This part holds the drive that rocks a dough board. Datum: where the rocking shaft's axis passes the part's front face, 132 mm above a steel base plate. The axis dips 20° to the front. x runs left, y up, square to the axis; mm throughout.

- At the datum, in front: bearing housing 70 across, four M5 on 60; its 47 mm bearing stands 4 proud.
- Gearmotor in front: 10 mm shaft at (−114, 56), three M6 on 52, one straight below the shaft.
- Behind: a gear wheel on an axle with a 12 mm pilot at (−134, −18). Its teeth run 4 mm from the part.
- Two M8 x 1 switches, screwed into the part 30 above and below the axle, each with a lock nut in front.
- Base plate: M5 threads 83 behind the datum, at x −15, −70 and −125.

Someone leaning on the board tips the housing forward with 110 N m. Dry; 200 a year.

Bearing housing, motor and wheel all stand square to one sloping axis, so one leaning plate can seat them: 8 mm S235, laser-cut, folded and zinc plated.

The foot is folded back by 70°, which lays it flat on the base plate with its three screws. The load tips the plate forward, away from that foot. A stay is therefore folded forward from the edge below the housing, and its lower edge is cut to stand on the base plate. Where the stay begins, a relief of 20 mm radius keeps the bend from ending in a notch.

Beside the 46 by 84 mm window, the strip under the housing is 68 mm wide. If it took all 110 N m it would see 152 MPa.

The motor's screws are countersunk from behind, because the teeth pass 4 mm away. The axle's pilot hole is reamed, since it sets the gears' mesh.

The model, in CadQuery:

```python
"""Sweep bracket. Leans forward so that the shaft lies along the board; a stay at its edge stands on the base plate, and ends in a wide relief."""

from math import cos, radians, sin, sqrt, tan
import cadquery as cq

SIDES, MIDDLE = (-1, 1), [(0, 0)]
CLEAR = {3: 3.4, 4: 4.5, 5: 5.5, 6: 6.6, 8: 9, 10: 11}  # ISO 273 clearance holes
CASTOR_H = 100
CAB_H = 630
TOP_T = 1
TOP = CASTOR_H + CAB_H + TOP_T
BASE_T = 6
BASE_Z = TOP + BASE_T
WORM_SHAFT_D = 10
WORM_PCD = 52
SENSOR_D = 8
B6204 = (20, 47, 14, 28.6)
CARTRIDGE_D = 70
CARTRIDGE_PCD = 60
SLOPE_ANGLE = 20
BOARD_AT = (160, -85, TOP + 338)  # the middle of the board's rear edge, on top
ROCK_R = 242
SWEEP_PLATE_AT = 80
SWEEP_T = 8
SWEEP_MODULE, SWEEP_PINION_TEETH, SWEEP_WHEEL_TEETH, SWEEP_MESH_ANGLE = 1.5, 17, 85, 75
SWEEP_LEVER_R, SWEEP_THROW, SWEEP_LINK_L, SWEEP_SKEW = 60, 30, 125, 15  # the gears and the linkage that rock the board
AXLE_PILOT_D = 12
SWEEP_FOOT, SWEEP_FOOT_X, SWEEP_EDGES, SWEEP_FLAG_R, SWEEP_BEND_R, SWEEP_STAY = 34, (-125, -70, -15), (-152, 19), 30, 10, 64
SWEEP_WINDOW_AT, SWEEP_WINDOW, SWEEP_RELIEF_R = (-92, -38), (46, 84), 20


def polar(radius, angle, about=(0, 0)):
    return about[0] + radius * cos(radians(angle)), about[1] + radius * sin(radians(angle))


def ring(diameter, count, start=45, about=(0, 0)):
    return [polar(diameter / 2, start + 360 * k / count, about) for k in range(count)]


SWEEP_Z = BOARD_AT[2] + SWEEP_PLATE_AT * sin(radians(SLOPE_ANGLE)) - ROCK_R * cos(radians(SLOPE_ANGLE))
LEVER_ANGLE = 270 - SWEEP_SKEW
SWEEP_WHEEL_AT = polar(SWEEP_LINK_L, 180 - SWEEP_SKEW, polar(sqrt(SWEEP_LEVER_R**2 - SWEEP_THROW**2), LEVER_ANGLE))
SWEEP_PINION_AT = polar(SWEEP_MODULE * (SWEEP_PINION_TEETH + SWEEP_WHEEL_TEETH) / 2, SWEEP_MESH_ANGLE, SWEEP_WHEEL_AT)
SWEEP_SENSORS = [polar(SWEEP_FLAG_R, 90 * s, SWEEP_WHEEL_AT) for s in SIDES]
SWEEP_DROP = (SWEEP_Z + SWEEP_T * sin(radians(SLOPE_ANGLE)) - BASE_Z - SWEEP_T - SWEEP_BEND_R * (1 - sin(radians(SLOPE_ANGLE)))) / cos(radians(SLOPE_ANGLE))

CARTRIDGE_BOLTS = ring(CARTRIDGE_PCD, 4)
SWEEP_MOTOR_BOLTS = ring(WORM_PCD, 3, -90, SWEEP_PINION_AT)

(left, right), top, side = SWEEP_EDGES, SWEEP_PINION_AT[1] + 36, CARTRIDGE_D / 2 + 2
stay = (-side - 2 * SWEEP_RELIEF_R, 8 - SWEEP_DROP)
floor = lambda z: (BASE_Z - SWEEP_Z) / cos(radians(SLOPE_ANGLE)) + z * tan(radians(SLOPE_ANGLE))
inner, outer = SWEEP_BEND_R, SWEEP_BEND_R + SWEEP_T

# the plate, with the relief at the end of the stay
window = (
    cq.Workplane("XY")
    .box(*SWEEP_WINDOW, SWEEP_T)
    .edges("|Z")
    .fillet(18)
    .translate((*SWEEP_WINDOW_AT, -SWEEP_T / 2))
)
plate = (
    cq.Workplane("XY", origin=(0, 0, -SWEEP_T))
    .moveTo(left, -SWEEP_DROP)
    .lineTo(right, -SWEEP_DROP)
    .lineTo(right, stay[0])
    .threePointArc((right - SWEEP_RELIEF_R, stay[0] + SWEEP_RELIEF_R), (right, -side))
    .lineTo(side, -side)
    .lineTo(side, side)
    .lineTo(-60, side)
    .lineTo(-82, top)
    .lineTo(left, top)
    .close()
    .extrude(SWEEP_T)
    .edges("|Z")
    .filter(lambda e: e.Center().y > 0 or e.Center().x > right + 1)
    .fillet(15)
    .cut(window)
)
plate = (
    plate.copyWorkplane(cq.Workplane("XY"))
    .pushPoints(MIDDLE)
    .hole(B6204[1] + 0.3)
    .pushPoints(CARTRIDGE_BOLTS)
    .hole(CLEAR[5])
    .pushPoints([SWEEP_PINION_AT])
    .hole(WORM_SHAFT_D + 4)
    .pushPoints([SWEEP_WHEEL_AT])
    .hole(AXLE_PILOT_D)
    .pushPoints(SWEEP_SENSORS)
    .hole(SENSOR_D)
)
# For ISO 10642 heads that lie flush, on the underside.
plate = (
    plate.copyWorkplane(cq.Workplane("YX", origin=(0, 0, -SWEEP_T)))
    .pushPoints([(y, x) for x, y in SWEEP_MOTOR_BOLTS])
    .cskHole(CLEAR[6], 2 * 1.12 * 6, 90)
)

# the sole, bent down from the heel of the plate
heel, lean = (-SWEEP_DROP, -outer), 180 - SLOPE_ANGLE
sole = (
    cq.Workplane("YZ", origin=(left + 12, 0, 0))
    .moveTo(*polar(inner, 90, heel))
    .lineTo(*polar(outer, 90, heel))
    .threePointArc(polar(outer, (90 + lean) / 2, heel), polar(outer, lean, heel))
    .lineTo(*polar(SWEEP_FOOT, lean + 90, polar(outer, lean, heel)))
    .lineTo(*polar(SWEEP_FOOT, lean + 90, polar(inner, lean, heel)))
    .lineTo(*polar(inner, lean, heel))
    .threePointArc(polar(inner, (90 + lean) / 2, heel), polar(inner, 90, heel))
    .close()
    .extrude(right - left - 24)
)
sole_top = cq.Plane(origin=(0, *polar(outer, lean, heel)), xDir=(1, 0, 0), normal=(0, *polar(1, lean)))
sole = (
    sole.copyWorkplane(cq.Workplane(sole_top))
    .pushPoints([(x, 12 - SWEEP_FOOT) for x in SWEEP_FOOT_X])
    .hole(CLEAR[5])
)

# the stay, bent up from the edge of the plate
hinge, toe = (right, SWEEP_BEND_R), SWEEP_BEND_R + SWEEP_STAY
bend = (
    cq.Workplane("XZ", origin=(0, stay[0], 0))
    .moveTo(right, -SWEEP_T)
    .threePointArc(polar(outer, -45, hinge), (right + outer, SWEEP_BEND_R))
    .lineTo(right + inner, SWEEP_BEND_R)
    .threePointArc(polar(inner, -45, hinge), (right, 0))
    .close()
    .extrude(stay[0] - stay[1])
)
flange = (
    cq.Workplane("YZ", origin=(right + inner, 0, 0))
    .polyline([
        (stay[0], SWEEP_BEND_R),
        (stay[1], SWEEP_BEND_R),
        (stay[1], SWEEP_BEND_R + 6),
        (floor(SWEEP_BEND_R + 6), SWEEP_BEND_R + 6),
        (floor(toe), toe),
        (floor(toe) + 15, toe),
        (stay[0], SWEEP_BEND_R + 22),
    ])
    .close()
    .extrude(SWEEP_T)
)

result = plate.union(sole).union(bend).union(flange)
```
